Design the lid that closes the opening over a drone's satellite antenna. Datum: the ledge it rests on, at the craft's centre; y rearward, z up.

- Ledge outline: radius 11 about y -23.5 and radius 29 about y 20, joined by tangents. The recess round it is 0.2 mm larger and 0.4 mm deep; a rib just outside it rises to z 1.1.
- The ledge is 2.5 mm wide and 1 mm thick, open inside.
- Antenna: 25 mm square, centred on y 20, its top at z -1.8. A compass chip 3 mm square stands at y -18, its top at z -1.
- Satellite signals must pass; sun must heat the receiver as little as possible.
- Rain at -20 to 50 °C. It is not opened in service.

The lid has to be transparent to radio and stand the weather, which points to a thin moulding in ASA. White keeps the receiver cooler than a dark colour would.

The roof is 1.2 mm thick in its flat middle. The middle is raised by 1.2 mm outside and 1.3 mm inside. The inner slope starts further out than the outer one, so at the rear the roof thins to about 0.85 mm at the foot of the outer slope. That dished form stiffens the thin roof and leaves 3.6 mm of air over the antenna. The edge is 1.8 mm high with a 1 mm radius, so it stands 0.7 mm proud of the rib round it and water runs off it.

A skirt 1.2 mm deep fits inside the ledge with about 0.25 mm of play. It keeps adhesive from running inward. The recess, with 0.2 mm of play, is the closer fit and centres the lid. As the lid stays shut, glue on the ledge holds and seals it, and no screws come near the antenna. All faces draw along one axis.

CAD program (CadQuery, mm):

```python
"""Antenna cover. The ledge it rests on, z 0 in the brief, lies at z 86 here."""

import math
import cadquery as cq

WALL = 1.2
LIP_PLAY = 0.2
COVER_EGG = (-23.5, 11, 20, 29)
FIELD_EGG = (-24.5, 4.5, 19.5, 22)
LEDGE_Z = 86
LEDGE_W = 2.5
COVER_TOP, FIELD_TOP = 87.8, 89


def egg(sizes, z, inset=0):
    """Two circles and their tangents."""
    y0, r0, y1, r1 = sizes[0], sizes[1] - inset, sizes[2], sizes[3] - inset
    s = (r1 - r0) / (y1 - y0)
    (a, b), (c, d) = ((r * math.sqrt(1 - s * s), y - r * s) for y, r in ((y0, r0), (y1, r1)))
    return (
        cq.Workplane("XY", origin=(0, 0, z))
        .moveTo(-a, b)
        .threePointArc((0, y0 - r0), (a, b))
        .lineTo(c, d)
        .threePointArc((0, y1 + r1), (-c, d))
        .close()
    )


def loft(outlines, ruled=False):
    return cq.Workplane(obj=cq.Solid.makeLoft([outline.val() for outline in outlines], ruled))


skirt = LEDGE_W + LIP_PLAY + 0.1
cover = egg(COVER_EGG, LEDGE_Z).extrude(COVER_TOP - LEDGE_Z).faces(">Z").edges().fillet(1)
field = loft([egg(FIELD_EGG, COVER_TOP, -2.2), egg(FIELD_EGG, FIELD_TOP)], ruled=True)
cover = cover.union(field).faces(">Z").edges().fillet(2)

lip = loft([
    egg(COVER_EGG, LEDGE_Z, skirt),
    egg(COVER_EGG, LEDGE_Z - 1.2, skirt + 1.2 * math.tan(math.radians(3))),
])
hollow = loft([
    egg(COVER_EGG, LEDGE_Z - 1.2, skirt + WALL),
    egg(COVER_EGG, COVER_TOP - WALL - 0.1, skirt + WALL + 0.1),
    egg(FIELD_EGG, FIELD_TOP - WALL, 0.5),
], ruled=True)

result = cover.union(lip).cut(hollow)
```
